A cupboard's 4 mm side panel is tall enough to drum and bulge, so a crosspiece has to back it up partway. Taking the cupboard's outer side as zero, the panel's inner face is 8 mm in. The piece spans the 330 mm between the front and back stiles, which have 8 mm dowel holes, 13 deep, 17 mm in and 16 mm apart in height. It should not stand further in than the front stile's inner face, 30 mm from zero, or clothes will catch on it. A 25 kg child may lean on the panel from outside with up to 250 N. It sits in a painted interior in a heated room. Each cupboard has two, so 400 a year.

A load of 250 N at the middle of 330 mm bends the piece inward with 21 N m. Beech 18 mm thick and 50 high takes this at under 8 N/mm², far below its strength. The 18 mm also puts the dowels at mid-thickness, with 5 mm of wood on each side, and ends 26 mm from the cupboard's outer side, 4 mm short of the limit.

The 50 mm height gives a broad glue face against the panel and room for both dowels. They lie 24 and 40 mm above the lower edge.

It is a plain length sawn from planed strip, with two holes 19 mm deep bored in each end in a jig. It is painted like the interior, with the glue faces masked.

CAD program (CadQuery, mm):

```python
"""Batten."""

import cadquery as cq

DEPTH = 400
FRONT_T, BACK_T, SIDE_T = 40, 18, 26  # thickness of the front, back and side frames
RAIL_H = 50
PLY = 4
LIP = 4
BACK_PLY = 12
BACK_Y = DEPTH - BACK_PLY - BACK_T
SIDE_L = BACK_Y - FRONT_T
DOWEL_D = 8
DEEP = 19
RAIL_Z = (24, 40)
SIDE_X = 17
SIDE_DOWELS = [(SIDE_X, z) for z in RAIL_Z]

x = (LIP + PLY, SIDE_T)

bores = (
    cq.Workplane("XZ", origin=(0, SIDE_L / 2, 0))
    .pushPoints(SIDE_DOWELS)
    .circle(DOWEL_D / 2)
    .extrude(DEEP)
)

piece = (
    cq.Workplane("XY", origin=(x[0], 0, 0))
    .box(x[1] - x[0], SIDE_L, RAIL_H, centered=(False, True, False))
    .cut(bores)
    .cut(bores.mirror("XZ"))
)

result = piece
```
